Two equal plates, 40 mm apart inside, hang a robot's tilting wrist under its arm. From the lower 10 mm pin, on which the tool swings, x points forward and z up. The tool sits on a plate 90 mm wide, whose near face swings 32 mm from that pin: below it when the tool is level, in front of it when the tool is upright. A second 10 mm pin at x = -24, z = 226 mm carries the tilting cylinder. M5 screws hold a block between the plates at the top (x = -41 and 5, z = 248; its top at 258) and a stop block at x = 10.5, z = 42 and 72. M6 screws at x = -32 and -4, z = 55.5 hold the bracket by which a cylinder lifts the arm with 200 N. With the arm up, everything above z = 126 stands in an opening from x = -59 to 23 mm. A crash into the end stop of the sideways travel throws the 5.5 kg hand sideways, across the plates, at 51 m/s². The 300 robots built each year need 600 of these plates.

Sideways is the weak direction of a plate, so the crash sets the thickness. The hand's 280 N is shared by two plates, and the blocks at top and bottom hold their ends square. Between the blocks 159 mm is free, so each plate bends with 140 x 159 / 2 = 11 N m. At 60 mm wide and 8 mm thick that gives 17 MPa, which leaves plenty for the holes.

Up to the top the plate runs from x = -48 to 12 mm and passes the opening with 11 mm on each side. Round the lower pin and the stop block's screws it needs more metal, so it widens to x = 26 mm. That leaves 6 mm to the upright tool plate, as does the lower edge at z = -26 mm to the level one. It narrows again by z = 121, before the opening begins.

The shape is flat, so it's laser-cut from 6061 and painted. Only the two pin holes are reamed. Both plates have all the holes, including the lifting bracket's, so there is one part to stock.

The model, in FreeCAD:

```python
"""Wrist cheek. From the wrist pin."""

import FreeCAD as App
import Part
from FreeCAD import Vector
from math import cos, radians, sin

PY = Vector(0, 1, 0)
SIDES = (-1, 1)
CLEAR = {3: 3.4, 4: 4.5, 5: 5.5, 6: 6.6, 8: 9, 10: 11, 12: 13.5}
SHELF_H = -69
SHELF_T = 15
ARM_H = -172
ROD_OUT = 50
COUPLING_L = 45
COUPLING_GRIP = 17
RAISED_H = SHELF_H + SHELF_T - ROD_OUT + COUPLING_GRIP - COUPLING_L  # what a lift rod pulls on stands this high when its arm is right up
RISES = (250, RAISED_H - ARM_H)
FOOT_T = 15
HEAD_BLOCK_T = 20
HEAD_BLOCK_X = 30
HEAD_SCREW_XS = (-23, 23)
HEAD_H = ARM_H - FOOT_T
WRIST_X = 18
WRIST_H = -445
WRIST_CHEEK_T = 8
CRANK = 34
CRANK_ANGLE = 45
CRANK_DROP = 32
CRANK_PIN = (-CRANK * cos(radians(CRANK_ANGLE)), CRANK * sin(radians(CRANK_ANGLE)))  # the cylinder pushes the tool upright: 9.5 N m there, 8.1 when level
TRUNNION_H = -219
PIN_D = 10
REST_X0 = 3
REST_T = 15
REST_SCREW_ZS = (42, 72)
BRACKET_H, BRACKET_SCREW_X = RAISED_H - RISES[0] - FOOT_T, 14  # the product arm is lifted by its near cheek


def plate(corners, y, thickness):
    """A plate through corners (x, z) or (x, z, radius), from y toward -y."""
    points = [Vector(c[0], y, c[1]) for c in corners]
    solid = Part.Face(Part.makePolygon(points + points[:1])).extrude(Vector(0, -thickness, 0))
    for x, z, radius in (c for c in corners if len(c) > 2):
        middle = Vector(x, y - thickness / 2, z)
        solid = solid.makeFillet(radius, [e for e in solid.Edges if e.CenterOfMass.distanceToPoint(middle) < 0.01])
    return solid


def hole(points, way, d, depth):
    """Holes into a face that looks toward way."""
    return [Part.makeCylinder(d / 2, depth, Vector(*p), way * -1) for p in points]


REST_SCREWS = [(REST_X0 + REST_T / 2, z) for z in REST_SCREW_ZS]
BRACKET_SCREWS = [(BRACKET_SCREW_X * s - WRIST_X, BRACKET_H + FOOT_T / 2 - WRIST_H) for s in SIDES]

top, left, right, knee, t = HEAD_H - WRIST_H, -HEAD_BLOCK_X - WRIST_X, HEAD_BLOCK_X - WRIST_X, CRANK_DROP - 6, WRIST_CHEEK_T
part = plate([(left, top), (left, -knee, 14), (knee, -knee, 24), (knee, 76, 30), (right, 116, 30), (right, top)], t / 2, t)
holes = hole([(0, t / 2, 0), (CRANK_PIN[0], t / 2, TRUNNION_H - WRIST_H)], PY, PIN_D, t)
holes += hole([(x - WRIST_X, t / 2, top - HEAD_BLOCK_T / 2) for x in HEAD_SCREW_XS] + [(x, t / 2, z) for x, z in REST_SCREWS], PY, CLEAR[5], t)
holes += hole([(x, t / 2, z) for x, z in BRACKET_SCREWS], PY, CLEAR[6], t)

result = part.cut(holes)
Part.show(result)
```
